Forty times a year we need the front deck of a spraying robot's hull, which carries an antenna mast and electrical units in rain and mud. Measured from the centreline, the middle axle and the ground, it rests on walls with tops at z 258 and inner faces at x ±140, and is held to outer walls with faces at x ±216 by M6 screws at y 200 and 505, z 241; it runs from y 168 to 538, and batteries 270 mm wide lift out ahead of a bulkhead whose front face is y 401. Two mast feet of 80 × 140 mm are welded on at x ±176, y 320, under posts at x ±193, and see about 70 N m together over bumps; on top go a hood (M4 at x ±123, y 281 and 371), a circuit board (M3 at x 0 and ±80, y 324 and 381), a fuse block (M4 at x -46 and 126, y 215) with terminals below, and cables rising at y 280.

The units screw down from above, so the sheet holds their threads: 4 mm S235 for M4. It is laser-cut, folded twice, tapped and chamfered, then coated after the mast's parts are welded on.

The two folds make skirts that drop to z 230 outside the walls, with 2 mm of play a side. Welded walls are never quite parallel, and this lets the deck drop on; shims fill the play at the screws, whose holes are 7.6 mm.

The battery well is 280 mm wide and open to the front. Its rear edge is level with the bulkhead's face, and its sides with the walls' inner faces, so the arms beside it still lie on the walls.

A round-ended slot of 170 × 24 mm passes the cables, and one of 130 × 22 mm the fuse terminals. A 7 mm hole under each post drains it.

CAD program (build123d, mm):

```python
"""Front deck. Carries fuse block, hood and mast."""

from build123d import *

WALL_T = 4
SHEET_T = 3
TUB_X = 140
CASE_X = 216
CASE_Y = 538
DECK_Z = 258
BULKHEAD_Y = 398
DECK_SKIRT_Z, DECK_SCREW_Z, DECK_PLAY, DECK_SEAM_Y = 230, 241, 2, 168  # shims fill the play at each screw
FRONT_SCREW_Y = (200, 505)
DRAIN_D = 7
MAST_X = 193
MAST_Y = 320
FUSE_AT, FUSE_SIZE, FUSE_SLOT = (40, 215), (160, 36, 45), (130, 22)  # on the front deck
EAR_L = 12
HOOD_X = 110
HOOD_Y = 326
HOOD_FOOT = 22
HOOD_SCREW_Y = 45
CABLE_SLOT, CABLE_SLOT_Y = (170, 24), 280
POWER_BOARD_Y = 346
POWER_BOARD_SCREWS = [(x, y) for x in (-80, 0, 80) for y in (-22, 35)]
CLEAR = {3: 3.4, 4: 4.5, 5: 5.5, 6: 6.6, 8: 9, 10: 11, 12: 13.5}  # ISO 273 clearance holes
FAR = 2000
FRONT = Plane((0, 0, 0), x_dir=(1, 0, 0), z_dir=(0, -1, 0))  # sketch in x and z, extrude to the rear
SIDE = Plane.YZ  # sketch in y and z, extrude to the right


def corners(size, at=(0, 0)):
    return [(at[0] + s * size[0] / 2, at[1] + t * size[1] / 2) for s in (1, -1) for t in (1, -1)]


def both_sides(half):
    """A right half, from the bottom up, and its mirror image."""
    return [*half, *[(-p[0], *p[1:]) for p in reversed(half) if p[0]]]


def outline(points, plane=Plane.XY):
    """A closed outline; a third number rounds that corner."""
    turning = sum(a[0] * b[1] - a[1] * b[0] for a, b in zip(points, [*points[1:], points[0]]))
    with BuildSketch(plane) as sketch:
        Polygon(*[p[:2] for p in (points if turning > 0 else points[::-1])], align=None)
        for u, v, r in (p for p in points if len(p) == 3):
            fillet(sketch.vertices().sort_by_distance((u, v, 0))[0], r)
    return sketch.sketch


def folded(line, thickness, radius, plane):
    """The section of bent sheet along its middle line, with one inside radius."""
    line, sides = [Vector(*p) for p in line], ([], [])
    ways = [(b - a).normalized() for a, b in zip(line, line[1:])]
    for p, a, b in zip(line, [ways[0], *ways], [*ways, ways[-1]]):
        left, turn = Vector(-a.Y - b.Y, a.X + b.X) / (1 + a.dot(b)), a.cross(b).Z
        for side, sign in zip(sides, (1, -1)):
            q = p + left * (sign * thickness / 2)
            side.append((q.X, q.Y, radius + thickness * (sign * turn < 0)) if abs(turn) > 1e-6 else (q.X, q.Y))
    return outline(sides[0] + sides[1][::-1], plane)


def discs(spots, d, plane=Plane.XY):
    with BuildSketch(plane) as sketch:
        with Locations(*spots):
            Circle(d / 2)
    return sketch.sketch


def pads(spots, size, r=0, plane=Plane.XY):
    with BuildSketch(plane) as sketch:
        with Locations(*spots):
            if r >= min(size[:2]) / 2:
                SlotOverall(max(size[:2]), min(size[:2]), rotation=90 * (size[1] > size[0]))
            elif r:
                RectangleRounded(*size[:2], r)
            else:
                Rectangle(*size[:2])
    return sketch.sketch


def bore(spots, d, start=-FAR, end=FAR, plane=Plane.XY):
    extrude(discs(spots, d, plane.offset(start)), end - start, mode=Mode.SUBTRACT)


def pocket(spots, size, r, start=-FAR, end=FAR, plane=Plane.XY):
    extrude(pads(spots, size, r, plane.offset(start)), end - start, mode=Mode.SUBTRACT)


ears = lambda size, at=(0, 0): [(at[0] + s * (size[0] + EAR_L) / 2, at[1]) for s in (1, -1)]
HOOD_SCREWS = corners((2 * HOOD_X + HOOD_FOOT + 4, 2 * HOOD_SCREW_Y), (0, HOOD_Y))


def deck_sheet(thickness, y0, y1, screws):
    """Lies on the inner walls; its skirts drop freely over the outer walls."""
    x, z = CASE_X + DECK_PLAY + thickness / 2, DECK_Z + thickness / 2
    extrude(folded(both_sides([(x, DECK_SKIRT_Z), (x, z)]), thickness, thickness, FRONT.offset(-y1)), y1 - y0)
    bore([(y, DECK_SCREW_Z) for y in screws], CLEAR[6] + 1, plane=SIDE)


with BuildPart() as deck:
    deck_sheet(WALL_T, DECK_SEAM_Y, CASE_Y, FRONT_SCREW_Y)
    pocket([(0, BULKHEAD_Y + SHEET_T + 100)], (2 * TUB_X, 200), 4)  # battery well
    pocket([(0, CABLE_SLOT_Y)], CABLE_SLOT, CABLE_SLOT[1] / 2)
    pocket([FUSE_AT], FUSE_SLOT, FUSE_SLOT[1] / 2)
    bore([(u, POWER_BOARD_Y + v) for u, v in POWER_BOARD_SCREWS], 3)
    bore(HOOD_SCREWS + ears(FUSE_SIZE, FUSE_AT), 4)
    bore([(s * MAST_X, MAST_Y) for s in (1, -1)], DRAIN_D)  # drain the mast sockets

result = deck.part
```
